One on each side of the machine, this part holds up the hip end of a thigh support from the strut below it. It joins two parallel pivots 124.6 mm apart.

Each pivot is a shoulder screw, 8 mm in diameter and 6 mm long. It runs in a flanged plastic bush, 10 mm outside and 5.5 mm long, with a 15 mm flange 1 mm thick; the bushes press into your part. A locking plunger stands on the strut 46 mm from the lower pivot. Its hexagon, 13 mm across flats, lies in the same layer as your part. With the leg straight, the line between the pivots closes to 25.4° from the strut; as the knee bends, the angle opens.

Load 200 N along the line of the pivots, either way. Disinfectant daily, no grease. 600 a year.

The plunger shapes this part. At 25.4° its centre lies 46 × sin 25.4° = 19.7 mm from the line between the pivots. A straight link 24 mm wide would need 12 mm for itself and 7.5 mm for the hexagon's corner, which leaves only 0.2 mm. The link therefore arches 16 mm away from the strut.

It is cut by laser from 3 mm stainless 304. That thickness fits within the bush's 4.5 mm body and leaves the bush to set the end play. The 24 mm width puts 7 mm of metal round each 10 mm bore and backs the whole 15 mm flange.

The arch adds bending of 200 N × 16 mm = 3.2 N m, which is only 11 MPa on this section. The bores are reamed after cutting, because a laser edge is too rough for a press fit. The link is tumbled to take off the burr.

CAD program (build123d, mm):

```python
"""Curved link. From its low pin along x to its top pin."""

from build123d import *

KNEE = (722, 136)  # x, z of the knee axis
CALF_SLOPE = 12.5
THIGH_SLOPE = 4.5
LOWER_SLOPE = 6.5
LUG_PIN = (-98, -20)  # from the knee, along and above the calf tube
LINK_TOP = 173  # from the knee to the link's top pin
STRUT = (-160, 38)  # the lug pin from the link's low pin, along and above the lower tube
PLATE_T = 3
BUSH_D = 10
LINK_R = 12
LINK_RISE = 16


def slope(degrees):
    """Turns +x upward by that angle."""
    return Rot(0, -degrees, 0)


def spot(place, x=0, y=0, z=0):
    return (place * Pos(x, y, z)).position


CALF = Pos(KNEE[0], 0, KNEE[1]) * slope(-CALF_SLOPE)
THIGH = Pos(KNEE[0], 0, KNEE[1]) * slope(-THIGH_SLOPE)
LOWER = CALF * Pos(LUG_PIN[0], 0, LUG_PIN[1]) * slope(CALF_SLOPE - LOWER_SLOPE) * Pos(-STRUT[0], 0, -STRUT[1])
LINK_SPAN = spot(THIGH, LINK_TOP) - spot(LOWER)

span = LINK_SPAN.length
with BuildPart() as link:
    with BuildSketch():
        with BuildLine(mode=Mode.PRIVATE) as middle:
            ThreePointArc((0, 0), (span / 2, LINK_RISE), (span, 0))
        SlotArc(middle.edge(), 2 * LINK_R)
        with Locations((0, 0), (span, 0)):
            Circle(BUSH_D / 2, mode=Mode.SUBTRACT)
    extrude(amount=PLATE_T)

result = link.part
```
